The armature of a small pump motor is built on this shaft, 6,000 times a year. z = 0 is the motor's mounting face, and the pump lies at plus z.

- Coupling: a slot 2.6 mm wide, from z = 7.2 to 12.4, in an 8 mm bar. It drives loosely.
- Oil seal for a 7 mm shaft, from -2.3 to 4.7.
- Ball bearings, 8 mm bore, 7 wide: from -4 to -11 and from -115.8 to -122.8. The front one is pushed on from the pump's end.
- Commutator: 10 mm bore, from -11.5 to -33.
- Sheet stack: 9.96 mm bore, from -46 to -96.

Torque is 0.55 N m at 3,100 rpm, with 2.1 N m for an instant at the start. Without load the shaft turns at 4,000 rpm. Stack and commutator must neither turn nor creep.

Everything is pushed on from an end, so the diameters fall from the middle outward. A 12 mm collar between -46 and -33 is the highest step. The stack goes up to it from behind and the commutator from the front, so both find their places along the shaft without a gauge. Their seats have straight knurls, which carry the torque without keys. On a smooth 10 mm seat the commutator's 10 mm bore would only touch. So the seat in front of the collar measures 10.05 mm over the crests, 0.05 more than that bore. The seat behind it measures 10 mm, 0.04 more than the stack's bore.

Next come the 8 mm bearing journals, and at the pump's end a 7 mm track for the seal. Being smaller, it lets the front bearing pass without a scratch. The track is hardened and ground, because the lip would wear a groove in soft steel.

The end is milled to a tang 2.5 mm thick and 5 mm long. At 0.55 N m it sees about 48 MPa in torsion, and at the start about 180. Bright-drawn C45 takes that, and also hardens locally. The piece is turned from both sides of the collar, the knurls are rolled, and the journals are ground.

CAD program (build123d, mm):

```python
"""Motor shaft."""

from build123d import *

TANG_T, TANG_L = 2.5, 5
BRACKET_L = 20
CAVITY_FLOOR = -4
SHAFT_D = 8
BEARING_W = 7
TRACK_D = 7  # for a lip seal 7 x 22 x 7; it passes the front bearing untouched
FRONT_BEARING_Z = CAVITY_FLOOR - BEARING_W
CAN_T = 3
CAN_L = 98.5
CAN_BOSS_L = 8.5
CAN_FLOOR = -BRACKET_L - CAN_L - CAN_BOSS_L + CAN_T
WAVE_H = 1.2
REAR_BEARING_Z = CAN_FLOOR + WAVE_H
SHEET_T = 0.5
SHEETS = 100
STACK_Z = -96
STACK_L = SHEETS * SHEET_T
COMMUTATOR_Z = -33
CORE_SEAT, SHAFT_COLLAR, SHAFT_END = 10, 12, 12  # stack and commutator are pressed over knurls, up to the collar between them
COMMUTATOR_SEAT = CORE_SEAT + 0.05  # over the crests, as is the stack's seat; the commutator's bore is 10, the stack's 9.96
KNURLS, KNURL_W = 40, 0.4  # 90 degree grooves round each seat, and the side of the square that cuts them
SHAFT_REAR = [(SHAFT_D - 1, REAR_BEARING_Z), (SHAFT_D, REAR_BEARING_Z + 0.5), (SHAFT_D, REAR_BEARING_Z + BEARING_W), (CORE_SEAT - 0.6, REAR_BEARING_Z + BEARING_W),
              (CORE_SEAT, REAR_BEARING_Z + BEARING_W + 0.6), (CORE_SEAT, STACK_Z + STACK_L), (SHAFT_COLLAR, STACK_Z + STACK_L)]
SHAFT_FRONT = [(TRACK_D - 1.4, SHAFT_END), (TRACK_D, SHAFT_END - 1), (TRACK_D, CAVITY_FLOOR + 1), (SHAFT_D, CAVITY_FLOOR), (SHAFT_D, FRONT_BEARING_Z), (CORE_SEAT - 0.6, FRONT_BEARING_Z),
               (COMMUTATOR_SEAT, FRONT_BEARING_Z - 0.6), (COMMUTATOR_SEAT, COMMUTATOR_Z), (SHAFT_COLLAR, COMMUTATOR_Z)]


def half_section(outline, plane=Plane.XZ):
    """The face between an outline's points, to revolve about the plane's upright axis."""
    with BuildSketch(plane) as section:
        Polygon(*[(p[0] / 2, p[1]) for p in outline], align=None)
        for d, z, r in (p for p in outline if len(p) == 3):
            fillet(section.vertices().sort_by_distance((d / 2, z, 0))[0], r)
    return section.sketch.faces()[0] if plane is Plane.XY else section.sketch


def solid(outline):
    """An outline closed through the axis."""
    return [(0, outline[0][1]), *outline, (0, outline[-1][1])]


def tang_cut(z, across=TANG_T):
    """What is milled away to leave two flats."""
    with BuildSketch(Plane.XY.offset(z)) as sketch:
        Rectangle(12, 12)
        Rectangle(12, across, mode=Mode.SUBTRACT)
    return sketch.sketch


with BuildPart() as shaft:
    revolve(half_section(solid(SHAFT_REAR + SHAFT_FRONT[::-1])), axis=Axis.Z)
    # the knurls, from each bearing's shoulder to the collar
    for d, start, end in ((CORE_SEAT, REAR_BEARING_Z + BEARING_W, STACK_Z + STACK_L), (COMMUTATOR_SEAT, COMMUTATOR_Z, FRONT_BEARING_Z)):
        with BuildSketch(Plane.XY.offset(start)), PolarLocations(d / 2, KNURLS):
            Rectangle(KNURL_W, KNURL_W, rotation=45)
        extrude(amount=end - start, mode=Mode.SUBTRACT)
    extrude(tang_cut(SHAFT_END - TANG_L), amount=TANG_L, mode=Mode.SUBTRACT)

result = shaft.part
```
